The thumb presses this part to shed a pipette's tip; it runs down the handle's back to a sleeve. Heights are from the handle's mouth, x backward from the plunger axis.

- Load 25 N down, travel 8 mm.
- Channel at its tightest, just below 95: back at x = 19.2, 15.5 mm wide at x = 12.1, 10.7 mm at the back. From 95 up it is wider: back at x = 19.7, 16.7 mm wide at x = 12.1, 11.5 mm at the back. Above 95, stay outside a 13.3 mm radius; the pad must stay above 118 at rest.
- A spring pocket stands in the channel: 7.2 mm wide, back at x = 17.4, from 95 to 117. Its two ends are the travel stops.
- The spring, 4 mm across at x = 15.7, pushes up at 125 with 2.6 to 5.5 N.
- Sleeve: flange top at 1.8; heel behind x = 15.4, up to 4.5. Its barb, 2.4 mm wide, reaches x = 18.65. The barb's underside is at 18.5 and slopes 15° down toward the back. It must click in and be lifted by this part.
- It goes in from above. 50,000 a year.

The leg has to pass round the spring pocket, so it is a channel open toward the axis, with 1.1 mm walls, and 1.7 mm above 104, which stays in the wider part of the handle's channel. Drawn across its length, the ABS moulding needs no slides.

The pad reaches x = 31 and narrows from about 19 to 13 mm. The channel's ceiling at 125 seats the spring, and lands on the pocket's top after 8 mm.

The upper stop is a pawl cut from the back wall: 13 mm long, 5.4 wide, 1.2 thick. It leans inward and catches 1.1 mm under the pocket. Passing the pocket strains it 1.5 × 1.2 × 1.1 / 13² = 1.2%, so the pusher clicks in from above without a fastener.

A window in the back wall takes the sleeve's barb. Its sill has the same 15° slope, so lifting draws the barb further into the window and does not push it out. At the foot a step hooks in front of the sleeve's heel and keeps the barb in the window. The foot stands 0.35 mm above the flange, the play the latch needs.

The part in build123d (millimetres):

```python
"""Ejector pusher."""

from math import cos, radians, sin, sqrt, tan
from build123d import *

draft = 0.5
lean = tan(radians(draft))
eject = 8
grip_r, grip_half, grip_back, flank = 13.6, 12.5, 21.4, 19.5
top_z = 129.5
top_slope = 7
channel_wall = 1.35
tube_r = 13
shoulder_foot = 95
spring_x, pocket_x = 15.7, 17.4  # the ejector spring and the back of its pocket
crest_x = -19.5
crest_r = 18
pusher_x, pusher_inset, pusher_wall = 12.1, 2.45, 1.1
pad_x, pad_z, pad_w, pad_tip_w = 31, 123, 19, 13
foot_z = 1.8
heel_x = 15.4
heel_z = 4.5
latch_z = 18.5
latch_h = 3
latch_w = 2.4
latch_undercut, latch_play = 15, 0.35
pawl_len, pawl_w, pawl_t, pawl_catch = 13, 5.4, 1.2, 1.1  # the pusher's own upper stop
trough_x = grip_back - pusher_inset - pusher_wall
seat_z = pad_z + 2
UP = (Align.CENTER, Align.CENTER, Align.MIN)


def level(z):
    return Plane.XY.offset(z)


def outline(*points, plane=Plane.XZ):
    """A closed profile; on the XZ plane its points are (radius, height), and a third number rounds that corner."""
    with BuildSketch(plane) as sketch:
        with BuildLine():
            Polyline(*[p[:2] for p in points], close=True)
        make_face()
        for x, y, radius in [p for p in points if len(p) == 3]:
            fillet(sketch.vertices().sort_by_distance((x, y, 0))[0], radius)
    return sketch.sketch


def grip_section(inset=0.0, x0=-50, x1=50):
    """The grip: round in front, two flats, two flanks and a crowned back; the part from x0 to x1."""
    r, half, back, a = grip_r - inset, grip_half - inset, grip_back - inset, radians(flank)
    front = -sqrt(r**2 - half**2)
    rear = sqrt(grip_r**2 - grip_half**2) - inset * tan(a / 2)
    heel = back - 0.3
    heel_y = half - (heel - rear) * tan(a)
    with BuildSketch() as sketch:
        with BuildLine():
            ThreePointArc((front, half), (-r, 0), (front, -half))
            Polyline((front, -half), (rear, -half), (heel, -heel_y))
            ThreePointArc((heel, -heel_y), (back, 0), (heel, heel_y))
            Polyline((heel, heel_y), (rear, half), (front, half))
        make_face()
        fillet(sketch.vertices().group_by(Axis.X)[-1], max(3.5 - inset, 0.8))
        with Locations(((x0 + x1) / 2, 0)):
            Rectangle(x1 - x0, 50, mode=Mode.INTERSECT)
    return sketch.sketch


def under_crest(rise=0.0):
    """All that lies under the handle's sloping top, which curls down at the front."""
    a = radians(top_slope)
    centre = Vector(crest_x - crest_r * sin(a), top_z - crest_x * tan(a) - crest_r * cos(a))
    start = centre + Vector(sin(a), cos(a)) * (crest_r + rise)
    end = centre - Vector(crest_r + rise, 0)
    with BuildPart() as part:
        with BuildSketch(Plane.XZ):
            with BuildLine():
                RadiusArc(end, start, crest_r + rise)
                Polyline(start, (60, start.Y - (60 - start.X) * tan(a)), (60, -30), (end.X, -30), end)
            make_face()
        extrude(amount=40, both=True)
    return part.part


def pusher_trough():
    """The room inside the pusher's leg, whose ceiling seats the spring, and the hollow of its pad."""
    with BuildPart() as trough:
        with BuildSketch():
            add(grip_section(pusher_inset + pusher_wall, pusher_x - 1))
        extrude(amount=seat_z + 1)
        split(bisect_by=Plane((spring_x, 0, seat_z), z_dir=(lean, 0, 1)), keep=Keep.BOTTOM)
        with Locations((0, 0, pad_z - 10)):
            Cylinder(tube_r + 0.4, 20, align=UP)
    return trough.part


def pawl_side(behind):
    """The pusher's pawl, whose thickness is "behind": it leans inward, and butts under the floor of the spring's pocket."""
    root, root_x, tip_x = shoulder_foot - pawl_len, trough_x - 0.15, pocket_x - pawl_catch
    with BuildPart() as pawl:
        extrude(outline((root_x, root), (root_x + behind, root), (tip_x + behind, shoulder_foot), (tip_x, shoulder_foot)), pawl_w / 2, both=True)
    return pawl.part


def under_sill(x):
    """The height at x of the latch's undercut face, which draws the barb into its window under load."""
    return latch_z - (x - trough_x) * tan(radians(latch_undercut))


neck_z, foot, step_x, step_z = shoulder_foot + eject + 1, foot_z + latch_play, heel_x - 0.1, heel_z + 2 * latch_play
with BuildPart() as pusher:
    with BuildSketch(level(pad_z)) as plan:
        Polygon((pusher_x - 3, -pad_w / 2 - 0.5), (pad_x, -pad_tip_w / 2), (pad_x, pad_tip_w / 2), (pusher_x - 3, pad_w / 2 + 0.5), align=None)
        fillet(plan.vertices().group_by(Axis.X)[-1], 4.5)
    extrude(amount=10)
    add(under_crest(), mode=Mode.INTERSECT)
    split(bisect_by=Plane((pusher_x, 0, pad_z), z_dir=(-lean, 0, 1)))
    fillet([e for e in pusher.edges() if e.center().X > pusher_x and e.bounding_box().size.Z < 2.5], 1.2)
    with BuildSketch(level(neck_z)):
        add(grip_section(channel_wall + 0.5, pusher_x))
    extrude(amount=pad_z + 1.5 - neck_z)
    with BuildSketch(level(foot)):  # leg
        add(grip_section(pusher_inset, pusher_x))
    extrude(amount=neck_z - foot)
    split(bisect_by=Plane.YZ.offset(pusher_x))
    split(bisect_by=Plane((pusher_x, 0, foot), z_dir=(-lean, 0, 1)))
    add(pusher_trough(), mode=Mode.SUBTRACT)
    # Step, which hooks in front of the sleeve's heel and so keeps the barb in its window
    extrude(outline((step_x - 0.9, foot), (step_x, foot + 1.4), (step_x, step_z), (step_x + 10, step_z + 10 * lean), (step_x + 10, foot)),
            grip_half, both=True, mode=Mode.SUBTRACT)
    x0, x1, top = trough_x - 1, trough_x + 2, latch_z + latch_h + 0.5  # latch window
    extrude(outline((x0, under_sill(x0)), (x1, under_sill(x1)), (x1, top), (x0, top)), latch_w / 2 + 0.4, both=True, mode=Mode.SUBTRACT)
    with Locations((trough_x, 0, shoulder_foot - pawl_len)):  # slot round the pawl
        Box(4, pawl_w + 2, pawl_len + 1, align=UP, mode=Mode.SUBTRACT)
    add(pawl_side(pawl_t))

result = pusher.part
```
